- Task: keep dust and splashes out of the cable room under a robot's base, between the cast base and its floor plate.
- The plate is round, of 2 mm steel, 282 mm across, and lies in a recess of 284 mm.
- Four M5 screws hold it, on a 256 mm circle.
- Between the screws the casting offers only a narrow land, from about 276 mm diameter outward. At each screw a boss reaches in to 232 mm.
- The gap between plate and casting is 0.8 mm.
- No pressure, IP54, some oil; opened only for service.
- 400 a year.

The land between the screws is only about 3 mm wide, so the gasket has to reach the plate's full 282 mm to cover it. The screws sit further in, and a ring on the land alone would leave their holes unsealed. I therefore make the bore 240 mm, which leaves 5 mm of rubber inside each 5.5 mm screw hole and keeps the ring in one piece for handling.

NBR stands the oil. A 1 mm sheet in a 0.8 mm gap is squeezed by 20 %, but only near the screws. That squeeze takes about 1 MPa, or 3 N per mm of the 3 mm land. Over the 181 mm from screw to screw even half the plate, taken as a beam of 141 x 2 mm, would bow by about 2 mm under it, ten times the squeeze. Midway the plate therefore only lies on the rubber, and a dry ring wouldn't keep splashes out there. I therefore have the ring fitted with an oil-resistant, non-hardening sealing compound on both faces, all round the land; that fills the joint without pressure and still lets the plate come off for service. Whenever the plate has been off, the old compound is wiped away and fresh laid on. The ring is laser cut from sheet, so no cutting die has to be made or stored.

The part in build123d (millimetres):

```python
"""Floor gasket."""

import math
from build123d import *

CLEARANCE = {3: 3.4, 4: 4.5, 5: 5.5, 6: 6.6, 8: 9, 10: 11, 12: 13.5}
GASKET = 1
SUBTRACT = Mode.SUBTRACT


def polar(r, angle, at=(0, 0)):
    return at[0] + r * math.cos(math.radians(angle)), at[1] + r * math.sin(math.radians(angle))


def circle_of(pcd, count, start=0, at=(0, 0)):
    return [polar(pcd / 2, start + 360 * k / count, at) for k in range(count)]


def outline(points, plane=Plane.XY):
    """A face from corners (a, b) or (a, b, radius)."""
    face = Face(Wire.make_polygon([(p[0], p[1], 0) for p in points]))
    for p in points:
        if len(p) > 2 and p[2]:
            face = face.fillet_2d(p[2], [face.vertices().sort_by_distance((p[0], p[1], 0))[0]])
    return face.moved(plane.location)


FLOOR_PLATE_D = 282
FLOOR_PCD = 256
FLOOR_SPOTS = circle_of(FLOOR_PCD, 4, 45)


def blank(rim, *cutouts):
    """A flat outline with its holes: each is a list of corners, or (diameter, places)."""
    with BuildSketch() as flat:
        add(outline(rim)) if isinstance(rim, list) else Circle(rim / 2)
        for cutout in cutouts:
            if isinstance(cutout, list):
                add(outline(cutout), mode=SUBTRACT)
            else:
                with Locations(*cutout[1]):
                    Circle(cutout[0] / 2, mode=SUBTRACT)
    return flat.sketch.faces()[0]


def floor_gasket_flat():
    return blank(FLOOR_PLATE_D, (FLOOR_PCD - 16, [(0, 0)]), (CLEARANCE[5], FLOOR_SPOTS))


face = floor_gasket_flat()
thickness = GASKET  # fitted with non-hardening sealing compound on both faces: the plate can't press it midway between the screws

with BuildPart() as piece:
    extrude(face, amount=thickness, dir=(0, 0, 1))

result = piece.part
```
